Wet grass throws spray at the rear cargo door of a small aircraft, and the joint along the door's upper edge has to keep it out. The door's edge is 1 mm thick and closes 2 mm below a flat sill; seen from above, it is a horseshoe whose half width is 155 mm at the door frame, 107 mm at 162 mm aft, 56 mm at 342 mm and zero at about 412 mm, and a frame's foot 76 mm wide comes through the sill at 342 mm. Only three screws hold the door, so it must close under light pressure; 12 a year.

Three screws cannot press a hard seal evenly along an edge more than 800 mm long. Soft closed-cell foam takes up the unevenness and does not soak up water.

The gap is 2 mm, so I use foam 3 mm thick, which the door squeezes by a third. The door's edge is only 1 mm wide and may land a little to either side. The foam is about 9 mm wide along the flanks, which leaves 8 mm to spare inward, and it widens towards the rear, where the belly slopes. Its outer edge follows the body's outline, flush with the door's outer face, so outward it has nothing to spare: where the door lands 1 mm out, a plain edge 1 mm wide would miss the foam and let spray in. Wider foam would not help, as the sill and the shell round it end at the same outline and nothing would back it further out. So I ask the door's designer for a strip 1 mm thick and 8 mm wide, bonded flat along the inside of the door's upper edge and level with it. It makes the edge 2 mm wide, so that 1 mm still presses on the foam where the door lands 1 mm out, and leaves 7 mm of foam to spare inward. The door still lacks this strip, and until it has it, spray can get in where the door lands 1 mm out. Soft foam squeezed by a third pushes back with some 40 kPa; on 2 mm by about 900 mm that is 72 N, or 24 N for each screw, which is still light. The inner edge stays clear of the frame's foot.

I cut it by laser as one horseshoe from self-adhesive sheet. Lengths of straight strip would need joints just where the outline curves most, and a joint is where spray gets in. It sticks to the sill and stays there when the door comes off.

CAD program (FreeCAD, mm):

```python
"""Sill gasket. y runs aft, with the door frame at y = 558; z = 0 is the face toward the door, and the top, at z = 3, sticks to the sill."""

import math
import FreeCAD as App
import Part
from FreeCAD import Vector

NOSE_Y = -535
DOOR_Y = 558
END_Y = 1790
POD = [(NOSE_Y, 0, 415, 415, 415, 2, 2), (-520, 40, 375, 417, 459, 2, 2), (-480, 72, 344, 422, 496, 2, 2),
       (-420, 96, 325, 432, 535, 2, 2.05), (-340, 119, 311, 450, 598, 2, 2.15), (-240, 143, 300, 470, 684, 2, 2.3),
       (-120, 170, 291, 485, 754, 2, 2.45), (0, 194, 286, 490, 793, 1.9, 2.55), (140, 209, 284, 490, 813, 1.75, 2.6),
       (280, 211, 285, 500, 817, 1.65, 2.6), (410, 200, 290, 560, 808, 1.6, 2.55), (560, 155, 318, 670, 786, 1.6, 2.5),
       (720, 110, 440, 688, 763, 1.8, 2.25), (900, 79, 585, 700, 752, 2, 2.05), (1100, 58, 654, 709, 751, 2, 2),
       (1300, 48, 670, 714, 754, 2, 2), (1460, 43, 675, 717, 760, 2.2, 2), (1580, 42, 678, 722, 769, 2.8, 2),
       (1700, 32, 688, 720, 757, 2.5, 2), (END_Y, 10, 707, 718, 729, 2, 2)]
SHOULDER_X, SHOULDER_Z, SHOULDER_FROM, SHOULDER_TO = 226, 702, 40, 300
SHOULDER_FADE = dict(ahead=86, behind=70, above=28, below=35)
SHELL = 1.0
DOOR_Z = 620
DOOR_GAP = 2
GASKET_T = 3
GASKET_WIDTH = 8
X = Vector(1, 0, 0)


def steps(a, b, step):
    count = max(round((b - a) / step), 1)
    return [a + (b - a) * k / count for k in range(count + 1)]


def pod_row(y):
    """The sizes of POD at y, on a smooth curve that rounds off the nose."""
    knots, u = [math.sqrt(row[0] - NOSE_Y) for row in POD], math.sqrt(y - NOSE_Y)
    k = min(sum(knot <= u for knot in knots), len(POD) - 1) - 1
    h = knots[k + 1] - knots[k]
    t, sizes = (u - knots[k]) / h, []
    for column in list(zip(*POD))[1:]:
        p, q = ((column[b] - column[a]) / (knots[b] - knots[a]) for a, b in ((max(i - 1, 0), min(i + 1, len(POD) - 1)) for i in (k, k + 1)))
        sizes.append((1 + 2 * t) * (1 - t) ** 2 * column[k] + t * (1 - t) ** 2 * h * p + t * t * (3 - 2 * t) * column[k + 1] + t * t * (t - 1) * h * q)
    return sizes


def pod_point(y, turn):
    """x and z on the port skin, from the top (turn = pi / 2) to the keel: an oval, drawn out into the wing shoulder."""
    half, belly, widest, top, above, below = pod_row(y)
    high, n = (top - widest, above) if turn > 0 else (widest - belly, below)
    c, s = abs(math.cos(turn)), math.sin(turn)
    r = (c ** n + abs(s) ** n) ** (-1 / n)
    x, z = half * r * c, widest + high * r * s
    ahead, behind = (12 * math.log1p(math.exp(past / 12)) for past in (SHOULDER_FROM - y, y - SHOULDER_TO))
    rise = z - SHOULDER_Z + ahead / 4
    away = math.hypot(ahead / SHOULDER_FADE["ahead"], behind / SHOULDER_FADE["behind"], rise / SHOULDER_FADE["above" if rise > 0 else "below"], 0.6) - 0.6
    flank = 1 - (1 - min(1, 2.2 * r * c)) ** 2
    return x + (SHOULDER_X - x) * math.exp(-away - 0.12 * away ** 2) * flank, z


def pod_normal(y, turn):
    """The skin's outward normal, scaled to a length of one across the pod."""
    if abs(turn) > math.pi / 2 - 1e-6:
        out = (0, math.copysign(1, turn))
    else:
        (x0, z0), (x1, z1) = pod_point(y, turn + 0.002), pod_point(y, turn - 0.002)
        out = ((z0 - z1) / math.hypot(x1 - x0, z1 - z0), (x1 - x0) / math.hypot(x1 - x0, z1 - z0))
    (x0, z0), (x1, z1) = pod_point(y, turn), pod_point(y + 0.1, turn)
    return Vector(out[0], -((x1 - x0) * out[0] + (z1 - z0) * out[1]) / 0.1, out[1])


def spline(points, first, last):
    """The cubic spline through points at the parameters 0, 1, 2..., with the end derivatives first and last."""
    n = len(points) - 1
    head, tail = points[0] + first * (1 / 3), points[-1] - last * (1 / 3)
    diagonal = [7] + [8] * (n - 3) + [7]
    poles = [p * 12 for p in points[1:-1]]
    poles[0] = poles[0] - head * 3
    poles[-1] = poles[-1] - tail * 3
    for k in range(1, n - 1):
        share = 2 / diagonal[k - 1]
        diagonal[k] -= 2 * share
        poles[k] = poles[k] - poles[k - 1] * share
    poles[-1] = poles[-1] * (1 / diagonal[-1])
    for k in range(n - 3, -1, -1):
        poles[k] = (poles[k] - poles[k + 1] * 2) * (1 / diagonal[k])
    curve = Part.BSplineCurve()
    curve.buildFromPolesMultsKnots([points[0], head, *poles, tail, points[-1]], [4] + [1] * (n - 1) + [4], [float(k) for k in range(n + 1)], False, 3)
    return curve.toShape()


def pod_curve(y, inset=0, count=48):
    """The port half of the section at y, inset from the skin."""
    turns = [math.pi * (0.5 - k / 400) for k in range(401)]
    fine = [pod_point(y, turn) for turn in turns]
    run = [0]
    for a, b in zip(fine, fine[1:]):
        run.append(run[-1] + math.dist(a, b))
    points = []
    for k in range(count + 1):
        s = run[-1] * k / count
        i = min(sum(r <= s for r in run), 400) - 1
        turn = turns[i] - math.pi / 400 * (s - run[i]) / (run[i + 1] - run[i])
        (x, z), out = pod_point(y, turn), pod_normal(y, turn)
        points.append(Vector(x - out.x * out.Length * inset if 0 < k < count else 0, y, z - out.z * out.Length * inset))
    step = (points[1] - points[0]).Length
    return spline(points, X * step, X * -step)


def pod_body(ys, inset=0):
    """The port half of the solid inside the skin over the stations ys."""
    curves = [pod_curve(y, inset) for y in ys]
    wires = [Part.Wire([c, Part.LineSegment(c.Vertexes[-1].Point, c.Vertexes[0].Point).toShape()]) for c in curves]
    return Part.makeLoft(wires, True, False, False, 8)


def plan_outline(z, inset, count=40):
    """The pod's section at the height z, from the door frame aft, as a chain of arcs."""
    cut = pod_body(steps(DOOR_Y, 1040, 20), inset).common(Part.makePlane(400, 600, Vector(-50, 500, z)))
    rim = max(cut.Edges, key=lambda e: e.Length)
    curve, first = rim.Curve, rim.FirstParameter
    shares = [1 - (1 - k / count) ** 2 for k in range(count + 1)]
    if curve.value(first).x <= 1:
        shares = [1 - t for t in shares]
    points = [curve.value(curve.parameterAtDistance(rim.Length * t, first)) for t in shares]
    points = [Vector(p.x, p.y, 0) for p in sorted(points, key=lambda p: p.y)]
    points += [Vector(-p.x, p.y, 0) for p in points[-2::-1]]
    edges = [Part.Arc(*points[k:k + 3]).toShape() for k in range(0, 2 * count, 2)]
    edges.append(Part.LineSegment(points[-1], points[0]).toShape())
    return Part.Face(Part.Wire(edges))


z = DOOR_Z - DOOR_GAP
inset = 0
start = DOOR_Y + 0.1
thick = GASKET_T

outer = plan_outline(z, inset).extrude(Vector(0, 0, thick))
inner = plan_outline(DOOR_Z, GASKET_WIDTH + SHELL).extrude(Vector(0, 0, thick))
front = Part.makeBox(600, 20, thick + 2, Vector(-300, start - 20, -1))

result = outer.cut(inner).cut(front)
Part.show(result)
```
